- A crossbar between two rear posts, used in pairs one above the other. One pair holds a gas panel and a pilot valve block, the other a mains plate. One design should serve all four places.
- The posts' facing sides are 486 mm apart. The bar's front lies 4 behind the posts' front.
- Positions across, from the opening's middle, seen from the front:
  - gas panel: stand-offs with M5 male threads, 6 long, at -205 and +57
  - mains plate: M5 screws at -205 and +205
  - pilot valve block: an M4 thread in its back at +172, reached from behind
- Heaviest load: 6 kg on a pair 140 apart, centred 80 in front. The upper bar is pulled forward with 59 × 80 / 140 = 34 N.
- Annual need: 80.

Four identical bars are simpler to make and weld than two kinds, so each carries every hole that any place needs: M5 threads at -205, +57 and +205, and a 4.5 mm clearance hole at +172 for the pilot block's screw. In the mains pair the holes at +57 and +172 stay empty.

The bar is 30 × 4 flat S235, sawn to 486 mm so that it fits between the posts and is welded at its ends. Plain bar needs no folding, and its thickness holds 4 / 0.8 = five turns of M5. The panels can therefore be screwed on from the front, with no nuts behind.

The forward pull bends the bar across its thin side, which is the worst direction. If all of it acted in the middle, at a section weakened by a 5 mm hole, the stress would be (34 × 486 / 4) / (25 × 4² / 6) = 62 MPa, about a quarter of the yield.

CAD program (FreeCAD, mm):

```python
"""Plate bar."""

import FreeCAD as App
import Part
from FreeCAD import Vector


def row(n, pitch):
    return [(k - (n - 1) / 2) * pitch for k in range(n)]


CLEAR = {3: 3.4, 3.5: 3.9, 4: 4.5, 5: 5.5, 6: 6.6, 8: 9, 10: 11, 16: 18}
BAY_X = 280
OPENING = 486
BAR_H = 30
BAR_T = 4
GAS_BARS = (1355, 1495)
BAR_SCREWS = row(2, 410)
GAS_FEET = (BAR_SCREWS[0], 57)
PILOTS_AT = (-108, sum(GAS_BARS) / 2)


def drill(shape, d, z0, z1, spots):
    holes = [Part.makeCylinder(d / 2, z1 - z0, Vector(x, y, z0)) for x, y in spots]
    return shape.cut(holes)


bar = Part.makeBox(OPENING, BAR_H, BAR_T, Vector(-OPENING / 2, -BAR_H / 2, -BAR_T))
bar = drill(bar, 5, -BAR_T, 0, [(x, 0) for x in (*BAR_SCREWS, GAS_FEET[1])])
bar = drill(bar, CLEAR[4], -BAR_T, 0, [(PILOTS_AT[0] + BAY_X, 0)])

result = bar
Part.show(result)
```
